- One of two pivots on which a toy quadcopter's camera tilts in a fork; together they also keep the angle that a hand has set. Distances run outward along the tilt axis from the camera's middle.
- Camera case: outer face at 18.5 mm. Its seat is 6.15 mm round with two flats 4.56 mm apart, and has its floor at 17.3 mm. A 1.6 mm hole goes on inward, for a 2 mm screw with a 3.8 mm head.
- Fork arm: 6.2 mm bore up to 20.4 mm, then a 10 mm recess that opens at the arm's outer face, 21.3 mm.
- Silicone O-ring, 6 × 1.5 mm, lies in that recess.
- Hold a 26 g camera with its weight up to 20 mm off the axis: 5 mN m for the pair, plus vibration.
- The cap must not work loose as the camera is turned.
- Yearly need 40,000.

The grip must not depend on how hard someone tightens a screw. So the cap bottoms on the case's seat at 17.3 mm, and its own length sets the squeeze. The flange begins 4.2 mm further out, at 21.5 mm. That leaves 1.1 mm for the 1.5 mm ring, a squeeze of 27%. I expect about 15 mN m from the pair, to be tested.

Two flats, 4.4 mm apart on the 6 mm pin, key the cap to the case. It turns with the camera, the ring slips on the fork, and the screw feels no turning.

The flange is 11 mm across, so it covers the 10 mm recess and keeps the ring in, and it clears the arm by about 0.2 mm. The screw's head sinks into a seat in the flange.

ABS is strong enough for so light a camera. Injection moulding, parted round the flange, forms it all without slides.

CAD program (CadQuery, mm):

```python
"""Pivot cap. z runs outward from its inner end, which lies on the case's seat, 17.3 mm from the camera's middle."""

import cadquery as cq

CLEAR = 2.3
CASE_HALF = 18.5
PIVOT_CAP = 11
PIVOT, PIVOT_FLATS, PIVOT_SEAT = 6, 4.4, 17.3  # the flats key each cap to the case
FRICTION_SEAT = 20.4
FRICTION_GAP = 1.1

CAP_FLANGE = FRICTION_SEAT + FRICTION_GAP - PIVOT_SEAT
CAP_SCREW = CAP_FLANGE - 0.2

hole, r = CLEAR / 2, PIVOT / 2
cap = (
    cq.Workplane("XZ")
    .polyline([(hole, 0), (r - 0.2, 0), (r, 0.2), (r, CAP_FLANGE), (PIVOT_CAP / 2, CAP_FLANGE), (PIVOT_CAP / 2 - 0.1, CAP_FLANGE + 1), (3.5, CAP_FLANGE + 2),
               (2.15, CAP_FLANGE + 2), (2.05, CAP_SCREW), (hole, CAP_SCREW)])
    .close()
    .revolve(360, (0, 0), (0, 1))
)
flats = (
    cq.Workplane("XY")
    .rarray(PIVOT_FLATS + PIVOT, 1, 2, 1)
    .rect(PIVOT, 2 * PIVOT)
    .extrude(CASE_HALF - PIVOT_SEAT + 0.2)
)

result = cap.cut(flats)
```
